Two of these join a kettle's overhead grip to its shoulder, one at each end of the grip, so 40,000 a year. Each carries 50 N upwards without lasting bend.

Measure radii from the kettle's axis and heights from the hob. The foot lands on a polished 27 degree cone that passes through radius 81 at height 131.4. From radius 86 the cone curves down into the wall at 25 mm radius. The body sheet there is 0.7 mm.

The top enters a slot in the grip from below. The slot's inner wall is at radius 55.5 at height 235 and leans 0.6 degrees, nearer the axis lower down. The slot is 16.3 mm wide and 2.7 mm deep, with a rounded end 8 mm above the axis of an M4 rod at height 235.

A lid of 60 mm radius, seated at height 136, must lift 45 mm between the pair. The grip should stay cool.

The lid's path shapes this piece. From the grip it runs outwards at 45 degrees, bows round at 58 mm radius and comes back to meet the shoulder squarely. That leaves 11 mm beside the seated lid and more beside the raised one.

The bow puts the load 23.3 mm off line. In a strip 16 by 2 mm that gives 50 × 23.3 / 10.7 = 109 MPa, about half the yield of 304 stainless. At 1.5 mm it would be 194 MPa. Stainless also conducts poorly, which keeps the grip cool.

The foot widens to 24 mm, for three spot welds spread over the thin shoulder, and is coined to the cone's curve. The top tapers to 9 mm so that it fits the slot's rounded end, and has a 4.3 mm hole for the rod. At 40,000 a year a progressive die pays, and one shape serves both ends.

The part in CadQuery (millimetres):

```python
"""Strap."""

import cadquery as cq
from math import copysign, cos, hypot, radians, sin, tan

BODY_R = 100
SHOULDER_R, SHOULDER_Z, SHOULDER_ANGLE, SHOULDER_BLEND = 74, 135, 27, 25
FLANGE_Z = 86
STRAP_T, STRAP_X = 2, 55.5
KNEE_Z, KNEE_ANGLE, KNEE_R, BOW_R = 217, 45, 3, 58
ANKLE_X, ANKLE_ANGLE, ANKLE_R = 69.5, 27, 2.5
STRAP_W, STRAP_TOP, ROD_HOLE = 16, 6.5, 4.3  # the hole clears M4 closely
TOP_ROWS = [(-STRAP_TOP, 4.5, 1), (5, STRAP_W / 2, 3)]  # a taper: below the hole, across, corner radius
FOOT_X, FOOT_W = 81, 24
FOOT_ROWS = [(-7, STRAP_W / 2, 3), (-3, FOOT_W / 2, 4), (10, FOOT_W / 2, 11)]  # down the slope, across, corner radius
SPOTS, SPOT_R, SPOT_DEPTH = ((6, 0), (-2, 7), (-2, -7)), 6, 0.3  # the dents over the foot's three welds
GRIP_Z = 235
GRIP_R = 14.2
CORE_DRAFT = 0.6


def slope(angle):
    return tan(radians(angle))


def profile(workplane, rows):
    """The closed outline on a workplane through rows of (x, y, radius of that corner)."""
    points = [cq.Vector(*row[:2]) for row in rows]
    corners = []
    for before, point, after, (*_, radius) in zip(points[-1:] + points, points, points[1:] + points[:1], rows):
        back, ahead = (before - point).normalized(), (after - point).normalized()
        half = back.getAngle(ahead) / 2
        reach = radius / tan(half)
        middle = point + (back + ahead).normalized() * (radius / sin(half) - radius)
        corners.append((point + back * reach, middle, point + ahead * reach))

    outline = workplane.moveTo(corners[-1][2].x, corners[-1][2].y)
    for start, middle, end in corners:
        outline = outline.lineTo(start.x, start.y)
        if (end - start).Length > 0:
            outline = outline.threePointArc(middle, end)
    return outline.close()


def inset(rows, distance):
    """The outline that runs parallel to another, on its left."""
    points = [cq.Vector(*row[:2]) for row in rows]
    ways = [(b - a).normalized() for a, b in zip(points, points[1:])]
    moved = []
    for (*_, radius), point, before, after in zip(rows, points, ways[:1] + ways, ways + ways[-1:]):
        corner = point + cq.Vector(0, 0, distance / (1 + before.dot(after))).cross(before + after)
        moved.append((corner.x, corner.y, radius - distance * copysign(1, before.cross(after).z) if radius else 0))
    return moved


def sheet_section(y, rows, thickness):
    return profile(cq.Workplane("XZ", origin=(0, y, 0)), rows + inset(rows, thickness)[::-1])


def shoulder_z(r):
    return SHOULDER_Z - (r - SHOULDER_R) * slope(SHOULDER_ANGLE)


SHOULDER = [(BODY_R, shoulder_z(BODY_R), SHOULDER_BLEND), (SHOULDER_R, SHOULDER_Z, SHOULDER_BLEND)]
KNEE_X, ANKLE_Z = STRAP_X - (GRIP_Z - KNEE_Z) * slope(CORE_DRAFT), shoulder_z(ANKLE_X)  # the top leans with its seat
BOW_DROP = (ANKLE_X - KNEE_X + (KNEE_Z - ANKLE_Z) * slope(ANKLE_ANGLE)) / (slope(KNEE_ANGLE) + slope(ANKLE_ANGLE))
BOW = [(STRAP_X + GRIP_R * slope(CORE_DRAFT), GRIP_Z + GRIP_R, 0), (KNEE_X, KNEE_Z, KNEE_R + STRAP_T),
       (KNEE_X + BOW_DROP * slope(KNEE_ANGLE), KNEE_Z - BOW_DROP, BOW_R)]
SOLE = [(ANKLE_X, ANKLE_Z, ANKLE_R + STRAP_T), SHOULDER[0], (BODY_R, FLANGE_Z, 0)]
FOOT_PLANE = cq.Plane(cq.Location((FOOT_X, 0, shoulder_z(FOOT_X)), (0, SHOULDER_ANGLE, 0)))
TOP_PLANE = cq.Plane(cq.Location((STRAP_X, 0, GRIP_Z), (0, 90 + CORE_DRAFT, 0)))


def strap_rows(y):
    """The strap's inner face, y from its middle: the bow is flat across, and the foot is coined to the shoulder."""
    angle = radians(SHOULDER_ANGLE)
    sag = (hypot(FOOT_X, y) - FOOT_X) * sin(angle)
    return BOW + [(x - sag * sin(angle), z - sag * cos(angle), radius) for x, z, radius in SOLE]


def symmetric(plane, rows):
    """The outline on a plane through rows of (along, across, corner radius) and their mirror image."""
    return profile(cq.Workplane(plane), [(along, -across, radius) for along, across, radius in rows] + rows[::-1])


foot = symmetric(FOOT_PLANE, [(-GRIP_Z, STRAP_W / 2, 0), *FOOT_ROWS]).extrude(GRIP_Z, both=True)
top = symmetric(
    TOP_PLANE, [*TOP_ROWS, (GRIP_R, STRAP_W / 2, 0), (GRIP_R, FOOT_W, 0), (GRIP_Z, FOOT_W, 0)]
).extrude(GRIP_Z, both=True)
dents = cq.Workplane(FOOT_PLANE).workplane(offset=STRAP_T - SPOT_DEPTH + SPOT_R).pushPoints(SPOTS).sphere(SPOT_R)
rod_hole = (
    cq.Workplane("YZ", origin=(STRAP_X, 0, GRIP_Z))
    .circle(ROD_HOLE / 2)
    .extrude(2 * STRAP_T, both=True)
)

sections = [sheet_section(y, strap_rows(y), STRAP_T).val() for y in (-STRAP_W, 0, STRAP_W)]
strap = (
    cq.Workplane(obj=cq.Solid.makeLoft(sections))
    .intersect(foot)
    .intersect(top)
    .cut(dents)
    .cut(rod_hole)
)

result = strap
```
